This upright plate carries the right-hand track gear of a small indoor tracked robot. Measure x rearward from the drive shaft and z up from the floor. The track runs outside the plate.

- Gearmotor inside: 12 mm boss at x 0, z 70; six M3 screws on a 31 mm circle about x 0, z 63, one level with its centre.
- Axles outside, 12 mm feet, M4 screws: x −74, −25 and 52 at z 27; the rear one at z 50, adjustable from x 108.5 to 120.5.
- Deck underside at z 106: M3 screws at x −73, −7, 25, 10 mm inboard of the plate's outer face.
- Cross member's top at z 37.5: M3 screws at x 89 and 111, also 10 mm inboard.
- Battery support inside: M3 screws at x −67.5 and −45.5, z 65.5.
- Wheel loads 29 mm outboard: 15 N upward; 36 N forward at the rear.
- Floor clearance 15 mm.
- 1,000 a year.

Every interface lies either on one upright plane or on a level face just inboard of it, so one folded sheet can serve them all. I use 2 mm 5052 aluminium, laser cut, with 2 mm inside bend radii.

A 15 N wheel load gives 435 N mm. Over only the 12 mm width of the axle's foot that is 54 MPa, well below a yield near 190.

The rear wheel's 36 N is the harder case, at 1,044 N mm. With its axle fully back, the web just ahead of the foot is 18.5 mm high, less the 4.5 mm slot. Those 14 mm alone, without the flange below them, would see 112 MPa, still below yield.

Two flanges at the top meet the deck. They share one bend line, so one stroke folds both. Their 4.2 mm holes take pressed-in nuts, because nobody can hold a nut under a closed deck. A third flange, under the rear slot, stiffens the tail against the 36 N pull and meets the cross member. A small notch relieves the front end of its bend.

The slot is 4.5 mm wide for the M4 screw, and the boss hole is 12.4 mm. Five windows lighten the web. The lower edge stands 20 mm off the floor.

CAD program (CadQuery, mm):

```python
"""Right side plate. Lies on its outer face, with the flanges up."""

import math
import cadquery as cq

SHEET = 2
BEND_R = 2
BEND_OUT = BEND_R + SHEET
M3_CLEAR = 3.4
M4_CLEAR = 4.5
CLINCH_HOLE = 4.2  # for an M3 clinch nut
SIDE_OUT = 61  # outer face of a side plate
DECK_TOP = 108
DECK_UNDER = DECK_TOP - SHEET
PITCH = 10  # from pin to pin in a pulled track
KNUCKLE_R = 1.9
CLEAT_TOP = 3.1
WHEEL_D = 43
ROLLING_R = WHEEL_D / 2 + KNUCKLE_R
WRAP_R = math.hypot(ROLLING_R, PITCH / 2)  # the pins of a link that lies flat on a wheel
AXLE_Z = WRAP_R + CLEAT_TOP  # the wheels sink to ROLLING_R on a straight run and rise again with each link; drawn at the top
ROAD_WHEEL_XS = (-74, -25, 52)
REAR_SLOT = (114.5, 50)  # the rear axle slides in a slot to set the slack, and its screw clamps it there
REAR_TRAVEL = 12  # more than two links of track: 4 forward to close a new track, 8 rearward for 2.8% of shrinkage and wear
SPROCKET = (0, 70)
SHAFT_OFFSET = 7
FACE_CIRCLE = 31
FACE_SCREWS = 6
BOSS_CLEAR = 12.4
FLANGE_ROOT = DECK_UNDER - BEND_OUT
FLANGE_EDGE = 46
FLANGE_SPANS = [(-90, -59), (-16, 32)]
DECK_SCREW_XS = (-73, -7, 25)
DECK_SCREW_Y = 51
FOOT_ROOT = 41.5  # a flange under the rear slot stiffens the tail and carries the rear cross member
FOOT_SPAN = (82, 128)
FOOT_RELIEF = (2.5, 1.5)  # width, depth
SIDE_OUTLINE = [
    (FLANGE_SPANS[1][1], FLANGE_ROOT, 0), (-109, FLANGE_ROOT, 2), (-104, 92, 2), (-42, 81.5, 3), (-40, 72, 2), (-75, 72, 3), (-80, 62, 2),
    (-91, 60.5, 3), (-97, 43, 8), (-95, 32, 4), (-84, 29, 4), (-79, 20, 5), (-69, 20, 5),
    (-58, 36, 4), (-42, 36, 4), (-31, 20, 5), (68, 20, 10), (FOOT_SPAN[0] - FOOT_RELIEF[0], FOOT_ROOT + FOOT_RELIEF[1], 1),
    (FOOT_SPAN[0], FOOT_ROOT + FOOT_RELIEF[1], 1), (FOOT_SPAN[0], FOOT_ROOT, 0), (FOOT_SPAN[1], FOOT_ROOT, 0), (FOOT_SPAN[1], 56, 8), (40, 82, 5),
    (28, 94.5, 1.5), (34.5, 96, 1.5),
]
SIDE_WINDOWS = [
    [(-96, 97.5, 1), (-74, 97.5, 2), (-68, 89.5, 1.5), (-96, 94.5, 1)],
    [(-69, 97.5, 2), (-45, 97.5, 3), (-34, 85, 2), (-62, 89.5, 3)],
    [(-35, 97.5, 2), (8, 97.5, 3), (19, 85.5, 2), (-25, 85.5, 3)],
    [(-81, 55, 2), (-57, 55, 2), (-68, 43, 3), (-81, 43, 2)],
    [(28, 72, 3), (64, 62, 3), (56, 40, 3), (28, 40, 3)],
]
SIDE_SPARE_HOLES = [(-101, 96.3), (-87, 56), (23, 96)]
SHELF_X = -56.5
CORNER_SCREW_X, CORNER_SCREW_Z = 11, 65.5  # screw and driver pass above and below the front run of the track
REAR_X = 100
REAR_TOP = FOOT_ROOT - BEND_OUT
REAR_SCREW_X = 11


def rounded(corners):
    """A sketch through corners (x, y, radius)."""
    points = [c[:2] for c in corners]
    face = cq.Sketch().polygon(points + points[:1])
    for x, y, radius in corners:
        if radius:
            face = face.vertices(cq.selectors.NearestToPointSelector((x, y, 0))).fillet(radius).reset()
    return face


def bend(span, root, way):
    """A bend that begins on the web's edge at Y = root and turns up, toward +Y or -Y by way."""
    a, b = span
    return (
        cq.Workplane("XZ", origin=(a, root, 0))
        .rect(b - a, SHEET, centered=False)
        .revolve(90, (0, BEND_OUT), (way, BEND_OUT))
    )


def motor_screw_places():
    """On the gearbox face, about the output shaft."""
    turns = [2 * math.pi * k / FACE_SCREWS for k in range(FACE_SCREWS)]
    return [
        (SPROCKET[0] + FACE_CIRCLE / 2 * math.cos(t), SPROCKET[1] + FACE_CIRCLE / 2 * math.sin(t) - SHAFT_OFFSET)
        for t in turns
    ]


def side_screw_places():
    return [(SHELF_X + s * CORNER_SCREW_X, CORNER_SCREW_Z) for s in (-1, 1)]


def side_web():
    web = (
        cq.Workplane("XY")
        .placeSketch(rounded(SIDE_OUTLINE))
        .extrude(SHEET)
        .pushPoints([*SIDE_SPARE_HOLES, *side_screw_places(), *motor_screw_places()])
        .circle(M3_CLEAR / 2)
        .cutThruAll()
        .pushPoints([(x, AXLE_Z) for x in ROAD_WHEEL_XS])
        .circle(M4_CLEAR / 2)
        .cutThruAll()
        .pushPoints([REAR_SLOT])
        .slot2D(REAR_TRAVEL + M4_CLEAR, M4_CLEAR)
        .cutThruAll()
        .pushPoints([SPROCKET])
        .circle(BOSS_CLEAR / 2)
        .cutThruAll()
    )
    for window in SIDE_WINDOWS:
        web = web.cut(cq.Workplane("XY").placeSketch(rounded(window)).extrude(SHEET))
    return web


def side_flange(span, top, hole_xs, hole_d):
    """A tab that is folded inward, from the end of its bend, with its upper face at Y = top."""
    a, b = span
    reach = SIDE_OUT - BEND_OUT - FLANGE_EDGE
    return (
        cq.Workplane("XZ", origin=(0, top, BEND_OUT))
        .placeSketch(rounded([(a, 0, 0), (b, 0, 0), (b, reach, 2), (a, reach, 2)]))
        .extrude(SHEET)
        .pushPoints([(x, SIDE_OUT - BEND_OUT - DECK_SCREW_Y) for x in hole_xs if a < x < b])
        .circle(hole_d / 2)
        .cutThruAll()
    )


plate = side_web()
for span in FLANGE_SPANS:
    plate = plate.union(bend(span, FLANGE_ROOT, 1))
    plate = plate.union(side_flange(span, DECK_UNDER, DECK_SCREW_XS, CLINCH_HOLE))

rear_screw_xs = [REAR_X + s * REAR_SCREW_X for s in (-1, 1)]
plate = plate.union(bend(FOOT_SPAN, FOOT_ROOT, -1))
plate = plate.union(side_flange(FOOT_SPAN, REAR_TOP + SHEET, rear_screw_xs, M3_CLEAR))

result = plate
```
